Ten a year are needed of the circuit board that links a rover's controller with its motors and sensors. It hangs face down under the platform's front on M3 spacers 8 mm high. With x rearward from the axle and y to the right, they are at (−62, 55.5), (−12.5, 21.5), (−12.5, −24) and (−48, −24). The platform's front edge is at x = −68, and every plug must end behind it; plugs stand 2 mm out of their sockets. A bracket fills the corner behind x = −17.5 and outside y = 48.5. A frame beam crosses below the board from x = −37 to −17, with its top 20 mm under the platform. The controller module has two rows of 15 pins at 2.54 mm, 15.24 mm apart, and a programming header at one end that reaches 12.6 mm from the board's face. Eight leads plug in: four two-pole and two four-pole at 2 mm pitch, and two two-pole at 2.5 mm for the supply. Five come from the front and three from the rear.

The board is 1.6 mm FR4, 60 × 104 mm, which fits the module and all eight sockets on one face. It runs from x = −66 to −6, so its front edge stays 2 mm behind the platform's. The front sockets have their mouths at x = −63, and their plugs end at −65. The three rear sockets open at the back edge. Only 10.4 mm is free between board and beam, so the module lies with its programming header to the rear, where it hangs 3.7 mm behind the beam.

One rear corner is cut away from x = −19 and y = 47.5. That clears the bracket by about 1 mm and leaves a way for a screwdriver from below. The corners are rounded to 2 mm.

Four 3.2 mm holes take the M3 screws. The lead holes follow the legs they hold: 1 mm for the module's 30 pins and the four supply poles, and 0.75 mm for the 2 mm pitch sockets.

The part in CadQuery (millimetres):

```python
"""Control board. Parts side up; turned over about x it lies as it hangs in the rover."""

import cadquery as cq

RAIL_Y = 74
DECK_L = 156
DECK_FRONT = -68
DECK_HOLE_D, DECK_MARGIN, DECK_ROW = 3.2, 6, 9
ROW_X = [DECK_FRONT + DECK_MARGIN + k * (DECK_L - 2 * DECK_MARGIN) / (DECK_ROW - 1) for k in range(DECK_ROW)]
ROW_Y = [-RAIL_Y + k * 2 * RAIL_Y / (DECK_ROW - 1) for k in range(DECK_ROW)]
BOARD_X, BOARD_Y, BOARD_T, BOARD_R = (-66, -6), (-44, 60), 1.6, 2
BOARD_NOTCH = (-19, 47.5)  # the corner that is cut away for a deck lug
BOARD_REAR_SCREW_X, BOARD_LEFT_SCREW_Y = -12.5, -24
BOARD_SCREWS = [(ROW_X[0], ROW_Y[-2]), (BOARD_REAR_SCREW_X, 21.5), (BOARD_REAR_SCREW_X, BOARD_LEFT_SCREW_Y), (-48, BOARD_LEFT_SCREW_Y)]
FRONT_MOUTH_X = -63
FRONT_SOCKET_Y = {"button": -39, "left range": -29.5, "supply": -15, "left motor": -2, "right range": 8}
REAR_SOCKET_Y = {"stop": -13, "tail lamp": -3, "right motor": 10}
NANO_ROWS = 15.24
NANO_PINS = 15
NANO_HOLE = 1
NANO_PIN_1_X = -12
NANO_Y = 37.5
PH = {"pitch": 2, "legs": 6.3, "hole": 0.75}
XH = {"pitch": 2.5, "legs": 9.2, "hole": 1}
CONNECTORS = {"Two-pole": (PH, 2, ("left motor", "right motor", "button", "tail lamp")), "Four-pole": (PH, 4, ("left range", "right range")),
              "Supply": (XH, 2, ("supply", "stop"))}
PIN_PITCH = 2.54
# x and y of each socket's mouth on the board, and the way along x from the mouth to the legs
MOUTHS = {**{name: (FRONT_MOUTH_X, -y, 1) for name, y in FRONT_SOCKET_Y.items()},
          **{name: (BOARD_X[1], -y, -1) for name, y in REAR_SOCKET_Y.items()}}
NANO_LEGS = [(NANO_PIN_1_X - k * PIN_PITCH, -NANO_Y + y) for k in range(NANO_PINS) for y in (-NANO_ROWS / 2, NANO_ROWS / 2)]


def pole_y(series, poles):
    return [(k - (poles - 1) / 2) * series["pitch"] for k in range(poles)]


def socket_legs(series, poles, name):
    """The places of a socket's legs on the board."""
    x, y, way = MOUTHS[name]
    return [(x + way * series["legs"], y + v) for v in pole_y(series, poles)]


board = (
    cq.Workplane("XY")
    .polyline([
        (BOARD_X[0], -BOARD_Y[1]),
        (BOARD_NOTCH[0], -BOARD_Y[1]),
        (BOARD_NOTCH[0], -BOARD_NOTCH[1]),
        (BOARD_X[1], -BOARD_NOTCH[1]),
        (BOARD_X[1], -BOARD_Y[0]),
        (BOARD_X[0], -BOARD_Y[0]),
    ])
    .close()
    .extrude(BOARD_T)
    .edges("|Z")
    .fillet(BOARD_R)
    .faces(">Z")
    .workplane(origin=(0, 0, BOARD_T))
    .pushPoints([(x, -y) for x, y in BOARD_SCREWS])
    .hole(DECK_HOLE_D)
)
for series, poles, sockets in CONNECTORS.values():
    board = board.pushPoints([leg for name in sockets for leg in socket_legs(series, poles, name)]).hole(series["hole"])
board = board.pushPoints(NANO_LEGS).hole(NANO_HOLE)

result = board
```
